Design the hollow spindle on which a robot's forearm rolls. Datum: x along the roll axis from the elbow's axis, mm.
- Front taper roller bearing 140 × 190 × 32 at x 190–222; its ring goes on from the rear.
- Rear taper roller bearing 120 × 165 × 29 at x −128 to −99.
- A gear bolts to the rear end at x −170 with sixteen M12 on Ø97. Its hub slides on the rear bearing's diameter and presses that bearing forward through a shim, which sets the preload.
- A lip seal runs on Ø160 at x 225–240.
- The forearm tube bolts on at x 244: pilot Ø84, twelve M16 on Ø110, an 8 mm dowel at R70, 15°.
- The housing's bore between the bearings is Ø150.
- Cables with their plugs pass through; keep 60 mm clear.
- 8.5 kN m of bending at the front bearing, 5.5 kN m of twist.
- 800 a year.

Ductile iron, sand cast and then turned, suits a thick tube with one large end. Between the bearings it is 134 mm across with a 70 mm bore. There, 8.5 kN m on 219 cm³ gives 39 MPa. Under the front ring the M16 holes leave 200 cm³, which gives 43 MPa, the highest bending stress in the spindle.

The front ring slides over the 134 mm middle and stops against the Ø160 collar, which also forms the seal's track. The collar's face carries an 8 mm high spigot for the tube, the M16 threads and the reamed dowel hole.

The rear seat is ground to 120.02 mm and is 80 mm long, so the bearing, the shim and the gear's hub share one diameter. It has no shoulder near the bearing: the ring has 10 mm of free seat in front of it and moves until the shim has set the preload.

The 70 mm bore leaves 7.5 mm of iron inside the M12 threads. The dowel hole is drilled and reamed in a jig.

CAD program (FreeCAD, mm):

```python
"""Axis 4 spindle, drawn along z: the program's z is the brief's x."""

import math
import FreeCAD as App
import Part
from FreeCAD import Vector

JIG_POINT = 118  # the point angle of the jigs' drills
SLIP = 0.06  # clearance of a pilot
SNUG = 0.02
GRIP = 0.03
DOWEL = 8
PITCH = {3: 0.5, 4: 0.7, 5: 0.8, 6: 1, 8: 1.25, 10: 1.5, 12: 1.75, 16: 2, 20: 2.5, 24: 3}


def sign(way):
    return -1 if way[0] == "-" else 1


def polar(radius, angle):
    return radius * math.cos(math.radians(angle)), radius * math.sin(math.radians(angle))


def ring(d, count):
    return [polar(d / 2, 360 * k / count) for k in range(count)]


def turned(profile):
    """A profile of (diameter, level) revolved about z."""
    points = [Vector(d / 2, 0, level) for d, level in profile]
    face = Part.Face(Part.makePolygon(points + points[:1]))
    return face.revolve(Vector(0, 0, 0), Vector(0, 0, 1), 360)


def drill_point(d, angle=140):
    return d * round(0.5 / math.tan(math.radians(angle / 2)), 2)


def tapped(way, level, places, size, depth):
    way = sign(way)
    core, floor = size - PITCH[size], level - way * depth
    end = floor - way * 2 * PITCH[size]
    tool = turned([(0, level + way * 0.5), (size, level + way * 0.5), (size, floor),
                   (core, floor), (core, end), (0, end - way * drill_point(core))])
    return [tool.translated(Vector(*at, 0)) for at in places]


def reamed(way, level, places, d, depth, angle):
    way = sign(way)
    floor = level - way * depth  # in a jig the reamer goes as deep as the drill
    tool = turned([(0, level + way * 0.5), (d, level + way * 0.5), (d, floor),
                   (0, floor - way * drill_point(d, angle))])
    return [tool.translated(Vector(*at, 0)) for at in places]


FRONT_BEARING, REAR_BEARING = (140, 190, 32), (120, 165, 29)  # 32928, 32924
FRONT_SEAL = (160, 190, 15)
FRONT_BEARING_X = 190
REAR_BEARING_X = -99
SPINDLE_BACK = -170
SPINDLE_BORE = 70
SPINDLE_SCREWS = ring(97, 16)
ROOT_SCREWS = ring(110, 12)
ROOT_PILOT = 84
TUBE_FROM = 244
ROOT_DOWEL = polar(70, 15)


def spigot(d, face, height):
    return [(d - SLIP, face), (d - SLIP, face + height - 1), (d - SLIP - 2, face + height)]


FRONT_SHOULDER = FRONT_BEARING_X + FRONT_BEARING[2]
SPINDLE_PROFILE = [
    (SPINDLE_BORE, SPINDLE_BACK),
    (REAR_BEARING[0] - 2, SPINDLE_BACK),
    (REAR_BEARING[0] + SNUG, SPINDLE_BACK + 1),
    (REAR_BEARING[0] + SNUG, REAR_BEARING_X + 10),
    (134, REAR_BEARING_X + 13),
    (134, FRONT_BEARING_X - 4),
    (FRONT_BEARING[0] + GRIP, FRONT_BEARING_X - 2),
    (FRONT_BEARING[0] + GRIP, FRONT_SHOULDER),
    (FRONT_SEAL[0] - 2, FRONT_SHOULDER),
    (FRONT_SEAL[0], FRONT_SHOULDER + 2),
    (FRONT_SEAL[0], TUBE_FROM - 1),
    (FRONT_SEAL[0] - 2, TUBE_FROM),
    *spigot(ROOT_PILOT, TUBE_FROM, 8),
    (SPINDLE_BORE, TUBE_FROM + 8),
]
SPINDLE_CUTS = [
    *tapped("-Z", SPINDLE_BACK, SPINDLE_SCREWS, 12, 34),  # wheel screws
    *tapped("Z", TUBE_FROM, ROOT_SCREWS, 16, 44),  # tube screws
    *reamed("Z", TUBE_FROM, [ROOT_DOWEL], DOWEL, 11, JIG_POINT),  # tube dowel
]
blank = turned(SPINDLE_PROFILE)

result = blank.cut(SPINDLE_CUTS)
Part.show(result)
```
